- Job: passes a drone rotor's thrust from the end screw into the lower bearing's inner ring. It turns with the shaft at up to 6,200 rpm.
- Inner ring: 5 mm bore, 7.6 mm outside. The bearing's fixed outer ring begins at 8.1 mm diameter.
- The shaft's end lies 0.2 mm inside the ring's face and is tapped M3.
- Screw: M3 x 5 button head, 5.7 mm across and 1.65 mm high.
- Room: a fixed recess 10 mm across and 3.5 mm deep, measured from the ring's face.
- Load: 40 N of thrust, besides the screw's own clamping force.
- Quantity: 600 a year.

A standard M3 button head overlaps the bearing's 5 mm bore by only 0.35 mm all round, so it needs a washer that spreads the load over the ring. The washer may touch nothing that stands still. At 7.4 mm outside it stays on the inner ring and clear of the outer one.

The contact area is about 23 mm², so 40 N of thrust presses with 1.7 MPa. The screw's clamping force presses far harder: tightened to 0.5 N m, an M3 screw pulls with about 830 N, which together with the thrust makes 37 MPa on the ring, and 50 MPa under the screw head, which bears on only 17.5 mm². Brass bar yields at 170 MPa or more, so it bears that easily, and it turns, drills and parts quickly.

With 1 mm of thickness, washer and screw head together take 2.65 mm of the 3.5 mm recess. The screw still has 3.8 mm in the shaft. The bore is 3.2 mm, a close fit on the M3 thread, which keeps the small ring nearly central as it spins.

The part in CadQuery (millimetres):

```python
"""End washer."""

import cadquery as cq

WASHER_D, WASHER_BORE, WASHER_T = 7.4, 3.2, 1  # under the end screw, which carries thrust and no drive torque

result = cq.Workplane("XY").circle(WASHER_D / 2).circle(WASHER_BORE / 2).extrude(WASHER_T)
```
